When a vacuum gate valve shuts, its pair of plates, about 4 kg, must halt with their centre exactly 116.56 mm above the housing's floor, and land softly and without tilting. The part that does this is fixed to the inner face of the rear plate, a disc of 216 mm. From 90 mm below the centre downward that face has a seat 1 mm deep, with M4 holes 101.5 mm below the centre at x = -12, 0 and 12 mm. The pack's mid-plane lies 5 mm in front of the seat, and the front plate's inner face 8.9 mm in front of it. A carriage slides between the plates, so nothing but the screw heads may stand above the plate's inner face near the holes. It works dry in ultra-high vacuum at up to 200 °C, 40,000 times, and must also bear bakes at 250 °C while the valve stands open; 400 are made a year.

A rubber buffer would outgas and take a set in the bakes, so I let the metal itself give. The part is cut from hard 301 strip 0.91 mm thick, which lies just below the edge of the 1 mm seat.

Its lower edge ends in three tabs, 25, 50 and 25 mm wide, spread over 124 mm so that the plates land level. Each tab is curled through 300 degrees to an outside radius of 5 mm. The curl's lowest line then lies in the pack's mid-plane, and the push does not tip the plates. It is also 116.56 mm below the centre, as asked.

With a middle radius of about 4.5 mm the strip stretches by 0.91 / 9.1 = 10% at its skin, which hard strip bears without cracking. Notches 12 mm wide part the tabs, with 2 mm corner radii. The outline and the three 4.4 mm screw holes are laser-cut, so only the curling needs a tool, and one stroke curls all tabs together.

The model, in CadQuery:

```python
"""Stop spring. Its three curls land on the body's floor and halt the plates in line with the bore."""

import cadquery as cq

FLANGE_D = 254
PORT_Z = FLANGE_D / 2
BODY_BOTTOM = 2.5
BAR_T = 7.94
FLOOR_Z = BODY_BOTTOM + BAR_T
GATE_D = 216
STOP_T = 0.91
STOP_TOP = 90
STOP_NOTCH = 103
STOP_WING = 74
CURL_R = 5
CURL_ANGLE = 300
STOP_TABS, STOP_SCREWS = ((-62, -37), (-25, 25), (37, 62)), [(x, -101.5) for x in (-12, 0, 12)]
CURL_Z = PORT_Z - FLOOR_Z - CURL_R


def stop_flat(tab_end):
    """The stop spring in the flat, with its tabs running down to tab_end."""
    outer = STOP_TABS[-1][1]
    flat = (
        cq.Workplane("XY")
        .polyline([(-STOP_WING, -STOP_TOP), (-outer, 4 - CURL_Z), (-outer, tab_end), (outer, tab_end), (outer, 4 - CURL_Z), (STOP_WING, -STOP_TOP)])
        .close()
        .extrude(STOP_T)
    )
    for (_, left), (right, _) in zip(STOP_TABS, STOP_TABS[1:]):
        notch = (
            cq.Workplane("XY")
            .center((left + right) / 2, -STOP_NOTCH - GATE_D / 2)
            .rect(right - left, GATE_D)
            .extrude(STOP_T)
            .edges("|Z")
            .fillet(2)
        )
        flat = flat.cut(notch)
    screws = cq.Workplane("XY").pushPoints(STOP_SCREWS).circle(2.2).extrude(STOP_T)
    return flat.cut(screws)


stop = stop_flat(-CURL_Z)
for left, right in STOP_TABS:
    curl = (
        cq.Workplane("XZ", origin=(0, -CURL_Z, 0))
        .moveTo((left + right) / 2, STOP_T / 2)
        .rect(right - left, STOP_T)
        .revolve(CURL_ANGLE, (0, CURL_R, 0), (-1, CURL_R, 0))
    )
    stop = stop.union(curl)

result = stop
```
